Each finger of a toy hand swings on a lug, and we need the cap that forms the pivot, one from each side. Four fingers make 800,000 caps a year.

All distances are from the finger's middle plane, along the pivot. The finger's ABS cheeks reach from 6.7 to 12.5. Each has a round recess, 21.4 wide and 2.2 deep, then a 10 mm hole with two opposite slots, 3.1 wide, that reach 8.1 from the axis. The lug is 13 wide. Its 10.1 eye has two sectors, 8.2 in radius, which let a 3 mm key swing through 70°. Further in, from 1.55 to 3.1, a 9.64 bore, which widens over its outer 0.7, holds an O-ring, 8 × 1, which must rub on the cap. Inside 1.55, the lug's hole is 8.2 wide.

A knurled steel pin, 4 × 20 and about 4.2 over its knurl, lies centred on the axis and joins the two caps. The finger's end can be pushed with 25 N, 96 from the pivot, against the stop.

Turning with the finger, the cap has three jobs along its length: filling the recess, carrying and stopping the finger, and rubbing on the ring.

- The head, 21 × 2.2, lies flush in the cheek.
- The shank is 9.94 across, with two keys 3 wide that reach 8 from the axis. The keys lock it to the cheek and strike the ends of the lug's sectors. The push gives 2.4 N m, or 1.2 per cap. That is 1,200 / (2 × 6.5) = 92 N on each key, over 3 × 3.2 mm: about 10 MPa, which ABS bears.
- An 8.04 spigot squeezes the ring's cord by 0.2 mm. Its end is tapered to enter the ring, and a short collar keeps the ring in its bore.

The blind hole takes 9.4 mm of the pin, whose knurl bites in the ABS. No cement comes near the pivot, where it could seize the joint.

All of it lies along one axis, so a plain two-part mould will do, which matters at 800,000 a year.

The part in build123d (millimetres):

```python
"""Knuckle cap. Its outer face is at z = 0, and the finger's middle plane at z = -12.5; its keys lie along x."""

from math import cos, radians, sin
from build123d import *

DRAFT, FINE = 1, 0.6  # degrees: usual, and on seats and deep ribs
PLAY = 0.2  # between moulded pieces that move
TIGHT = 0.06
SNUG = 0.06
KNUCKLE_W = 25
KNUCKLE_CAP = (21, 10, 3, 8)
CAP_HEAD, KEY_END = 2.2, 3.3  # a key ends this far from the middle of the finger
KNUCKLE_PIN = (4, 20)
RING_CORD, RING_SEAT, RING_SQUEEZE = 1, 1.55, 0.18  # an O-ring on the spigot of a cap brakes each pivot
RING_LEAD, RING_ROOM = (0.7, 18), 1.25  # length and angle of the lead-in to its seat, as ISO 3601-2; the room that the cap's collar leaves it
BORE_DRAFT = 0.51


def polar(r, angle, at=(0, 0)):
    return at[0] + r * cos(radians(angle)), at[1] + r * sin(radians(angle))


def outline(points):
    """A flat shape through corners (x, y), or (x, y, radius) where they are rounded."""
    with BuildSketch() as shape:
        Polygon(*[p[:2] for p in points], align=None)
        for p in points:
            if len(p) == 3:
                fillet(shape.vertices().sort_by_distance((p[0], p[1], 0))[0], p[2])
    return shape.sketch


def discs(d, *places):
    with BuildSketch() as shape:
        with Locations(*(places or [(0, 0)])):
            Circle(d / 2)
    return shape.sketch


def arc_band(r0, r1, a0, a1, at=(0, 0)):
    with BuildSketch() as shape:
        with BuildLine():
            for r in (r0, r1):
                CenterArc(at, r, a0, a1 - a0)
            for a in (a0, a1):
                Line(polar(r0, a, at), polar(r1, a, at))
        make_face()
    return shape.sketch


def keyed(d, key, reach, a0, a1=None):
    """A circle with two opposite keys at the angle a0, or with the sectors that they sweep from a0 to a1."""
    with BuildSketch() as shape:
        for a in {a0, a0 if a1 is None else a1}:
            Rectangle(2 * reach + 2, key, rotation=a)
        for turn in (0, 180) if a1 is not None else ():
            add(arc_band(1, reach + 1, a0 + turn, a1 + turn))
        Circle(reach, mode=Mode.INTERSECT)
        Circle(d / 2)
    return shape.sketch


def prism(shape, a, b, plane=Plane.XY, draft=DRAFT):
    """The shape at height a over the plane, run to height b; it narrows on the way by the draft."""
    solids = []
    for face in shape.faces():
        solid = Solid.extrude(face.translate((0, 0, a)), Vector(0, 0, b - a))
        if draft:
            flanks = [f for f in solid.faces() if abs(f.normal_at().Z) < 0.5]
            solid = solid.draft(flanks, Plane((0, 0, a), z_dir=(0, 0, b - a)), draft)
        solids.append(solid.transform_shape(plane.reverse_transform))
    return Part(solids) if len(solids) > 1 else solids[0]


def pad(shape, a, b, plane=Plane.XY, draft=DRAFT):
    add(prism(shape, a, b, plane, draft))


def pocket(shape, a, b, plane=Plane.XY, draft=DRAFT):
    add(prism(shape, a, b, plane, draft), mode=Mode.SUBTRACT)


def turned(points, plane=Plane.XY):
    """The solid that a section through corners (radius, height) sweeps about the plane's normal."""
    return Solid.revolve(Plane.XZ * outline(points).face(), 360, Axis.Z).transform_shape(plane.reverse_transform)


sizes = KNUCKLE_CAP
width = KNUCKLE_W
pin = KNUCKLE_PIN
rings = [(14.6, 12.2), (8.4, 0)]

head, shank, key, reach = sizes
end, spigot, (length, angle) = 0.6 - width / 2, discs(shank - 2 * RING_CORD + 0.04), RING_LEAD
with BuildPart() as cap:
    add(turned([(0, 0), (head / 2 - 0.5, 0), (head / 2, -0.5), (head / 2, -CAP_HEAD), (0, -CAP_HEAD)]))
    pad(keyed(shank - SNUG, key, reach, 0), -CAP_HEAD, KEY_END - width / 2, draft=FINE)
    pad(discs(shank - 2 * RING_SQUEEZE - PLAY), KEY_END - width / 2, RING_SEAT + RING_ROOM - width / 2, draft=0)  # keeps the ring behind the lead-in
    pad(spigot, KEY_END - width / 2, end + length, draft=0)
    pad(spigot, end + length, end, draft=angle)  # leads into the ring
    pocket(discs(pin[0] - TIGHT), (pin[1] - width) / 2 + 0.3, end, draft=-BORE_DRAFT)
    pocket(discs(pin[0] + 0.5), end, end + 0.6, draft=25)
    for outer, inner in rings:
        pocket(discs(outer) - discs(inner) if inner else discs(outer), 0, -0.4, draft=30)

result = cap.part
```
